Six link joints on a robot each have two taper roller bearings whose inner rings must be clamped on a Ø35 pin. The face to press on runs from Ø36.6, where the ring's chamfer ends, to Ø42.3; beyond that the rollers' cage turns. The pin ends 0.5 mm below this face, an M12 screw runs down its middle, and a cap closes the joint, 10.5 mm above at the nearest. The same piece also draws a pinion onto its motor shaft from a recess Ø44 and 9 mm deep, with a Ø28 hole in its floor, and nothing may stick out there. Allow for 40 kN from the screw. Seven per robot, 1,400 a year.

A thick washer serves both places. Its diameter is 42: it covers the inner ring's face without touching the cage, and drops into the Ø44 recess.

The recess allows 9 mm of thickness, and I use all of it. A cap screw's head would add 12 mm and hit the cap, so the hole is countersunk and the screw ends flush, at least 1.5 mm below the cap in the link joints.

At 40 kN the plate shears hardest round the countersink's Ø27 rim, with 40,000 / (π × 27 × 9) = 52 MPa, and presses on the ring with about 120 MPa. Bending asks more. The screw's head bears at a mean radius of 10.1 mm and the ring at 19.7 mm, which puts 40,000 × 9.6 / π = 122,000 N mm across a diameter. The countersunk section there has a plastic modulus of 450 mm³, so it needs 270 MPa. C45 from normalised bar yields at 305 MPa or more and carries all this with no further heat treatment, but with a factor of only 1.1; the hole's lower edge yields a little at the first tightening. It is turned from bar with the countersink bored in the lathe, then blackened. The underside is one plain face; the 0.5 mm gap over the pin makes sure that it bears on the ring.

CAD program (OpenSCAD, mm):

```openscad
// Pin plate.

$fn = 96;

SCREW = 12;
CLEAR = 13.5;
LINK_SEAL = 42;
PIN_PLATE = 9;
BEVEL = 1;
HEAD_R = 1.12 * SCREW;

PIN_PLATE_PROFILE = [
    [CLEAR / 2, 0],
    [LINK_SEAL / 2, 0],
    [LINK_SEAL / 2, PIN_PLATE - BEVEL],
    [LINK_SEAL / 2 - BEVEL, PIN_PLATE],
    [HEAD_R, PIN_PLATE],
    [CLEAR / 2, PIN_PLATE - HEAD_R + CLEAR / 2]
];

rotate_extrude()
    polygon(PIN_PLATE_PROFILE);
```
